A duct-cleaning crawler has a flat belly opening, 140 by 292 mm, closed by a 1.5 mm sheet cover of 170 by 320 mm; the joint between them must keep out strong water jets (IP66), grease and alkaline degreaser. Measured from the opening's centre, sixteen M4 screws stand at x = ±76 with y = ±30.4, ±91.2 and ±152, and at x = ±25.3 with y = ±152, each inside a steel spacer 7 mm across and 1 mm high that sets the gap. The cover comes off for service, and 200 seals are needed a year.

The spacers fix the gap at 1 mm, so the seal's thickness alone decides its squeeze. Closed-cell NBR foam, 1.5 mm thick, is pressed by a third. Solid rubber squeezed that far would push much harder and bow the thin cover between screws that stand up to 60.8 mm apart.

The seal is one closed frame, so it has no joints to leak. Its window matches the opening, and its outline of 169 by 319 mm stays 0.5 mm inside the cover's edge. The sixteen holes are 7 mm, to hold the spacers in place while the cover is offered up. At least 4 mm of foam remains outside every hole.

It is cut from sheet by water jet, which needs no tool at 200 a year. A laser is ruled out: most closed-cell nitrile foam contains PVC, which gives off hydrogen chloride under the beam.

The model, in OpenSCAD:

```openscad
// Belly gasket.

$fn = 96;

SIDES = [-1, 1];
FOAM_T = 1.5;
LIMITER_D = 7;
HULL_HALF = 85;
NOSE_Y = -162;
TAIL_Y = 158;
SHELL_T = 2;
WALL_T = 3;
HULL_L = TAIL_Y - NOSE_Y;
WALL_X = HULL_HALF - WALL_T;
FRAME_BAR = 12;
FRAME_W = 2 * WALL_X;
FRAME_L = HULL_L - 2 * SHELL_T;
BELLY_HOLES = [
    for (s = SIDES, k = [0:5]) [s * (FRAME_W - FRAME_BAR) / 2, (k / 5 - 0.5) * (FRAME_L - FRAME_BAR)],
    for (s = SIDES, e = SIDES) [s * (FRAME_W - FRAME_BAR) / 6, e * (FRAME_L - FRAME_BAR) / 2]
];
BELLY_WINDOW = [FRAME_W - 2 * FRAME_BAR, FRAME_L - 2 * FRAME_BAR];

module rounded_rectangle(size, radius) {
    offset(r = radius)
        square([size[0] - 2 * radius, size[1] - 2 * radius], center = true);
}

// A rectangular plate with a pattern of holes and a window.
module pierced(width, length, radius, holes, d, window) {
    difference() {
        rounded_rectangle([width, length], radius);
        rounded_rectangle(window, 4);
        for (p = holes)
            translate(p)
                circle(d = d);
    }
}

linear_extrude(height = FOAM_T)
    pierced(2 * HULL_HALF - 1, HULL_L - 1, 3, BELLY_HOLES, LIMITER_D, BELLY_WINDOW);
```
